Inside a drone's pod, a cross frame 470 mm behind the nose holds the front end of the tail boom. The boom is a 25 mm tube on the pod's axis; it carries a rotor with 32 N of upward thrust 259 mm further aft, and rings 50 and 180 mm behind the frame hold it too, so that about 14 N reach the frame if the last ring acts as the pivot. Around the axis the pod's inside is about 61 mm wide, 27 mm high above and 61 mm deep below. Two 3 mm longerons with inner faces 25 mm from the centre end here in 12 mm tabs at heights -16 and 2 mm; two tray blocks have 7 × 4 mm tenons at ±12 mm, height 20 mm; a door block has a 5 × 3 mm tenon at height -55 mm. Motor leads pass above the tube, cooling air below it. We build 150 a year.

Fourteen newtons on a 25 mm tube is a light load, about 0.2 MPa over a 3 mm edge. What counts is that one flat part puts every neighbour in its place. Laser-cut 3 mm plywood does that without tooling, glues well and gets a coat of varnish.

The boom's hole is 25.2 mm. The tenon slots have 0.2 mm of play. The longerons' slots are open to the rim, because a closed slot would leave a strip less than 2 mm wide outside them.

A 12 × 7 mm slot above the tube passes the leads, and a 32 × 28 mm window below it passes the air. Both leave more than 5 mm of wood round the tube. Between the lead slot and the rim only 1.9 mm is left; that strip carries no load, but it breaks easily until the shell is glued to it.

The outline bears on the shell at four shoulders. Between them it stands back up to 0.3 mm more, for a bead of thickened glue.

CAD program (FreeCAD, mm):

```python
"""Rear frame, drawn flat: x to the right, y up from the boom's axis, z aft from the frame's front face."""

import math

import FreeCAD as App
import Part
from FreeCAD import Vector

GLUE = 0.14
BEAD = 0.3  # further room for thickened glue
POD = [(0, 68, 46, 72), (150, 68, 46, 72), (230, 65, 45, 72), (300, 56, 42, 71), (360, 45, 38, 69), (425, 36, 33, 66), (480, 31, 28, 61), (550, 27, 23, 40), (650, 23, 19, 23), (710, 22, 18, 18), (760, 22, 18, 18)]
NOSE, TAIL = 150, 22  # lengths over which the ends close
NOSE_FULL = (2.3, 2, 2.2)
FULL = {1: 2.3, -1: 2.8}  # 2 is an ellipse
SHELL, DRAFT = 1.2, 2
PLY, PLAY = 3, 0.2
NOSE_FORMER = 42
CENTRE_FRAME = 252
REAR_FRAME = 470
BOOM_RINGS = (520, 650)
LONGERON_X = 25
REAR_TABS = (-16, 2)
TAB = 12
ARM_D = 25
TRAY_Z = 15
TRAY = 3
TRAY_SCREW_X = (16.5, 12)
TRAY_TENON = (7, 4)
DOOR_BLOCK = (12, 10, 8)


def tan(angle):
    return math.tan(math.radians(angle))


def sin(angle):
    return math.sin(math.radians(angle))


def cos(angle):
    return math.cos(math.radians(angle))


def between(rows, at):
    """The row at that place, on curves that pass through the given rows and never overshoot them."""
    steps = [b[0] - a[0] for a, b in zip(rows, rows[1:])]
    rates = [[(v - u) / h for u, v in zip(a, b)] for a, b, h in zip(rows, rows[1:], steps)]
    slopes = [rates[0], *([2 * p * q / (p + q) if p * q > 0 else 0 for p, q in zip(a, b)] for a, b in zip(rates, rates[1:])), rates[-1]]
    k = min(max(sum(r[0] <= at for r in rows) - 1, 0), len(steps) - 1)
    t, h = (at - rows[k][0]) / steps[k], steps[k]
    return [(1 + 2 * t) * (1 - t) ** 2 * a + t * (1 - t) ** 2 * h * p + t * t * (3 - 2 * t) * b + t * t * (t - 1) * h * q for a, b, p, q in zip(rows[k], rows[k + 1], slopes[k], slopes[k + 1])][1:]


def evenly(points, count):
    """So many points at even steps along a fine polyline."""
    run = [0]
    for a, b in zip(points, points[1:]):
        run.append(run[-1] + (b - a).Length)
    spots = [points[0]]
    i = 0
    for k in range(1, count - 1):
        s = run[-1] * k / (count - 1)
        while run[i + 1] <= s:
            i += 1
        spots.append(points[i] + (points[i + 1] - points[i]) * ((s - run[i]) / (run[i + 1] - run[i])))
    return spots + [points[-1]]


def curve(points):
    spline = Part.BSplineCurve()
    spline.interpolate(Points=points, Parameters=[float(k) for k in range(len(points))])
    return spline.toShape()


def pod_size(station, side, wall=0.0):
    """Half width and height of the pod's upper (1) or lower (-1) half at that station, by wall inside its skin."""
    row, ahead = between(POD, station), between(POD, station + 1)
    sizes = []
    for k in (0, 1 if side > 0 else 2):
        front = max(1 - (max(NOSE - station, 0) / (NOSE - wall)) ** NOSE_FULL[k], 0) ** (1 / NOSE_FULL[k])
        rear = math.sqrt(max(1 - (max(station - POD[-1][0] + TAIL, 0) / (TAIL - wall)) ** 2, 0))
        sizes.append((row[k] - wall * math.hypot(1, ahead[k] - row[k])) * front * rear)
    return sizes


def pod_point(half, high, side, turn):
    """A point of a half section, from turn 0 at its right rim to 180 at its left."""
    rise = abs(sin(turn)) ** (2 / FULL[side]) if 0 < turn < 180 else 0
    return (half - tan(DRAFT) * high * rise) * math.copysign(abs(cos(turn)) ** (2 / FULL[side]), cos(turn)), side * high * rise


SIDES = (-1, 1)
TENON_Z = TRAY_Z + TRAY + TRAY_TENON[1] / 2
DOOR_SCREWS = (CENTRE_FRAME + PLY + DOOR_BLOCK[1] / 2 + 1, REAR_FRAME - DOOR_BLOCK[1] / 2 - 1)


def belly(station):
    """Height of the belly's centre line."""
    return -(pod_size(station - 1, -1)[1] + pod_size(station + 1, -1)[1]) / 2


def frame_outline(station):
    """What fits inside the pod over a frame's thickness. It bears on its four shoulders; between them a bead of glue fills the gap."""
    halves = []
    for side in SIDES:
        half, high = map(min, pod_size(station, side, SHELL + GLUE), pod_size(station + PLY, side, SHELL + GLUE))
        beads = ((k * 0.75, BEAD * cos(k * 1.5) ** (4 if station in (NOSE_FORMER, REAR_FRAME, *BOOM_RINGS) else 2)) for k in range(241))
        halves.append(curve(evenly([Vector(*pod_point(half - bead, high - bead, side, turn), 0) for turn, bead in beads], 25)))
    return Part.Face(Part.Wire(halves))


def door_block_z(k):
    """Height of the tenon of the front (0) or rear (1) door block."""
    return round(belly(DOOR_SCREWS[k]) + 8)


def block(x, y, width, height):
    """A block as thick as the frame, centred on x and y."""
    return Part.makeBox(width, height, PLY, Vector(x - width / 2, y - height / 2, 0))


def slot(x, y, length, height):
    """A block with round ends."""
    r = height / 2
    a, b = x - length / 2 + r, x + length / 2 - r
    edges = [
        Part.LineSegment(Vector(a, y - r, 0), Vector(b, y - r, 0)),
        Part.Arc(Vector(b, y - r, 0), Vector(b + r, y, 0), Vector(b, y + r, 0)),
        Part.LineSegment(Vector(b, y + r, 0), Vector(a, y + r, 0)),
        Part.Arc(Vector(a, y + r, 0), Vector(a - r, y, 0), Vector(a, y - r, 0)),
    ]
    return Part.Face(Part.Wire([e.toShape() for e in edges])).extrude(Vector(0, 0, PLY))


frame = frame_outline(REAR_FRAME).extrude(Vector(0, 0, PLY))

window = block(0, -33, 32, 28)
window = window.makeFillet(9, [e for e in window.Edges if e.BoundBox.ZLength > PLY / 2])

cuts = [Part.makeCylinder((ARM_D + PLAY) / 2, PLY), slot(0, 21.5, 12, 7), window]
for side in SIDES:
    for z in REAR_TABS:
        cuts.append(block(side * (LONGERON_X - PLAY / 2 + PLY), z, 2 * PLY, TAB + PLAY))
    cuts.append(block(side * TRAY_SCREW_X[1], TENON_Z, TRAY_TENON[0] + PLAY, TRAY_TENON[1] + PLAY))
cuts.append(block(0, door_block_z(1), 5 + PLAY, PLY + PLAY))

result = frame.cut(cuts)
Part.show(result)
```
